On a conveyor for thin flexible strip, a perforated belt 270 mm wide slides over this bed, which holds strip and belt down by suction. The belt has 6 mm holes every 20 mm, in five lines 50 mm apart. Its rollers are 50 mm thick and 540 mm apart, and its lower run passes 50 mm below the upper.

Two side plates stand 300 mm apart. Each holds the bed with three M6 screws, 160 mm apart and 12 mm below the belt's underside. Vacuum of 5 kPa arrives through an M6 fitting of 3.5 mm bore in one side, 70 mm before the bed's middle and 14 mm below the belt. A bonded sheet can close channels from below. Strips may be much narrower than the belt, which leaves some holes uncovered. The drive can spare about 1 N m at the roller. 60 a year.

The suction has to hold the strip without braking the belt, and uncovered holes mustn't spoil it. A 6061 plate, 300 × 420 × 20 mm, is milled from both sides and anodised.

Five lanes, 6 mm wide and 4 mm deep, lie under the belt's lines of holes. Open grooves 11 mm to each side stop the vacuum from spreading. It then acts on about 11 × 380 mm for each lane, so 5 kPa presses the belt down with 105 N. At a friction of 0.25 and a radius of 27 mm that costs 0.7 N m. The strip itself is held only through the belt's holes: 95 of them, of 28 mm² each, give 13 N.

A cross channel below, 12 mm wide and 10 mm deep, feeds each lane through a 1 mm orifice. An open lane has some 19 belt holes of 28 mm² each, but it can draw air only through 0.8 mm². Orifices of 1.5 mm would be too large: beside a narrow strip four lanes lie open and would draw through 7.1 mm², while the fitting's bore has 9.6 mm². The pressure lost in each goes with the inverse square of its area, so the covered lane would keep only 5 / (1 + (7.1 / 9.6)²) = 3.2 kPa. Four orifices of 1 mm pass 3.1 mm², and the covered lane keeps 4.5 kPa.

The model, in CadQuery:

```python
"""Suction bed.

x = 0 lies midway between the side plates, y = 970 is the bed's middle, and z = 878 is the belt's underside.
The strip, here called the web, lies on the belt at z = 880 and runs toward +y.
"""

import cadquery as cq

WEB_Z = 880


def grid(us, vs):
    return [(u, v) for u in us for v in vs]


def both(size, middle=0):
    return (middle - size, middle + size)


def row(count, pitch, middle=0):
    return [middle + pitch * (k - (count - 1) / 2) for k in range(count)]


GROOVE = (12, 10)
BELT_SIDE_X = (150, 162)
BELT_T = 2
SUCTION_BED_Y, SUCTION_BED_T, SUCTION_BED_SCREWS, SUCTION_PORT = (760, 1180), 20, row(3, 160, 970), 900
BELT_LANES, LANE_SIZE, LANE_ORIFICE = row(5, 50), (6, 380, 4), 1  # the orifices limit the air that lanes left open by the web can draw
LANE_VENT = 11  # an open groove to each side keeps a lane's vacuum from spreading under the belt

SUCTION_BED_Z = (WEB_Z - BELT_T - SUCTION_BED_T, WEB_Z - BELT_T)
SUCTION_BED_HOLES, SUCTION_PORT_AT = grid(SUCTION_BED_SCREWS, [SUCTION_BED_Z[0] + 8]), (SUCTION_PORT, SUCTION_BED_Z[0] + 6)

half, (low, top), middle = BELT_SIDE_X[0], SUCTION_BED_Z, sum(SUCTION_BED_Y) / 2

top_plane = cq.Workplane("XY", origin=(0, middle, top))
port_plane = cq.Workplane("XY", origin=(0, SUCTION_PORT, low))
left_plane = cq.Workplane("YZ", origin=(-half, 0, 0))
right_plane = cq.Workplane("YZ", origin=(half, 0, 0))

result = (
    cq.Workplane("XY", origin=(0, middle, low))
    .box(2 * half, SUCTION_BED_Y[1] - SUCTION_BED_Y[0], SUCTION_BED_T, centered=(True, True, False))
    # lanes and their vents
    .copyWorkplane(top_plane)
    .pushPoints(grid(BELT_LANES, [0]))
    .slot2D(LANE_SIZE[1], LANE_SIZE[0], 90)
    .cutBlind(-LANE_SIZE[2])
    .copyWorkplane(top_plane)
    .pushPoints([(x + u, 0) for x in BELT_LANES for u in both(LANE_VENT)])
    .rect(LANE_SIZE[0], 2 * LANE_SIZE[1])
    .cutBlind(-LANE_SIZE[2] / 2)
    # groove underneath, with an orifice up to each lane
    .copyWorkplane(port_plane)
    .slot2D(262, GROOVE[0])
    .cutBlind(GROOVE[1])
    .copyWorkplane(port_plane)
    .pushPoints(grid(BELT_LANES, [0]))
    .circle(LANE_ORIFICE / 2)
    .cutBlind(SUCTION_BED_T)
    # suction port
    .copyWorkplane(right_plane)
    .pushPoints([SUCTION_PORT_AT])
    .circle(3)
    .cutBlind(125 - half)
    # screw holes in both sides
    .copyWorkplane(right_plane)
    .pushPoints(SUCTION_BED_HOLES)
    .circle(3)
    .cutBlind(-18)
    .copyWorkplane(left_plane)
    .pushPoints(SUCTION_BED_HOLES)
    .circle(3)
    .cutBlind(18)
)
```
